A 2.8 kg drone stands on two of these runners, each held at its middle by a foot fitting 38 mm long, with a 10.05 mm bore and 15 mm outside, pinned by an M2.5 cross screw 17 degrees off level. Rubber bumpers, 19 mm across, push 14 mm onto both ends and touch the ground 137 mm from the middle, with about 7 N on each when standing. It lands on grass, gravel and tarmac, and we need 6,000 runners a year.

A straight tube does all of this: 10 mm outside to suit the fitting, 9 mm inside for low mass, sawn to 280 mm from phenolic laminate.

If only the bumpers touch, each end bends with 7 N x 118 mm = 826 N mm where it leaves the fitting. Over 33.8 mm³ that is 24 MPa. On flat ground it stops sooner, because the fitting hangs only 2 mm above the ground and touches first. At 7 GPa a 2 mm sag means about 15 MPa. Rough ground gives no such stop, so a hard landing on stones can break a skid.

The one hole, 2.6 mm through both walls, is at mid-length inside the fitting. Because the screw is nearly level, the hole lies close to the neutral plane, where landing loads stress the wall least.

The part in FreeCAD (millimetres):

```python
"""Skid, along x from one end at x = 0; its middle is at x = 140."""

import FreeCAD as App
import Part
from FreeCAD import Vector

ROD_D, ROD_BORE, ROD_L = 10, 9, 280  # outside, bore and length
M25_CLOSE = 2.6
SKID_HOLES = [(ROD_L / 2, Vector(0, 1, 0), M25_CLOSE, 2)]  # 17 degrees off the neutral plane of a landing's bending
d = ROD_D
bore = ROD_BORE
length = ROD_L
holes = SKID_HOLES

along = Vector(1, 0, 0)
stock = Part.makeCylinder(d / 2, length, Vector(0, 0, 0), along)
stock = stock.cut(Part.makeCylinder(bore / 2, length, Vector(0, 0, 0), along))
for x, side, hole, walls in holes:
    start = Vector(x, 0, 0) - side * ((walls - 1) * d)
    stock = stock.cut(Part.makeCylinder(hole / 2, walls * d, start, side))

result = stock
Part.show(result)
```
